- Job: keep glue and chips from building up on a driven tyre of a floor scraper.
- Tyre: solid rubber, 200 mm diameter, 45 wide, its edges rounded by 5 mm. Datum: its axle, at the middle of the tread. Driving forward, the rear of the tread moves upward.
- Mount: the front face of an 8 mm steel plate, 107 behind the axle. It has two 6.6 mm holes, 24 apart and 30 above the axle, centred on the tread within 1 mm. Only its rear is open to a tool.
- Load: a jammed chip can push up with the drive's full 1200 N, from its peak of 120 N m at the tread.
- Dust, wet glue, vibration.
- 240 a year.

The tread has to be cleared close to the rubber without touching it, by something that can be replaced when worn.

1. A flat plate is enough: laser-cut S235, 6 mm thick, zinc-plated.
2. Its front face lies 101 mm behind the axle. With its lower edge 14 mm above the axle, that edge is √(101² + 14²) = 102 mm from the centre, so it clears the tyre by 2 mm. Rising glue meets this edge first.
3. It is 42 mm wide, which covers the whole flat of the tread, and 30 mm high.
4. The two holes are tapped M6, so screws go in from behind and no nut stands near the tyre. With 1200 N in the middle each screw carries 600 N in shear, about 30 MPa on its 20 mm² stress area. A chip at the end of the edge, 21 mm out, loads the nearer screw with 1200 × (21 + 12) / 24 = 1650 N, about 82 MPa.
5. The lower corners are rounded by only 1 mm, to keep the scraping edge long; the upper ones have 4 mm.

CAD program (OpenSCAD, mm):

```openscad
// Tyre scraper. x runs forward from the face of its mount, 107 behind the axle; y runs across the tread from its middle, and z up from the axle.

$fn = 96;

SIDES = [-1, 1];  // right, left
TAIL_EAR = [178, 14];
SCRAPER_T = 6;
SCRAPER_W = 42;
SCRAPER_H = 44;
SCRAPER_SCREWS = [141, 165];
SCRAPER_SCREW_W = 30;

half = (SCRAPER_SCREWS[1] - SCRAPER_SCREWS[0]) / 2;

// The plate's face, with its lower corners rounded by 1 and its upper ones by 4.
module outline() {
    hull()
        for (s = SIDES) {
            translate([s * (SCRAPER_W / 2 - 1), TAIL_EAR[1] + 1]) circle(r = 1);
            translate([s * (SCRAPER_W / 2 - 4), SCRAPER_H - 4]) circle(r = 4);
        }
}

rotate([90, 0, 90])
    linear_extrude(SCRAPER_T)
        difference() {
            outline();
            for (s = SIDES)
                translate([s * half, SCRAPER_SCREW_W]) circle(d = 6);
        }
```
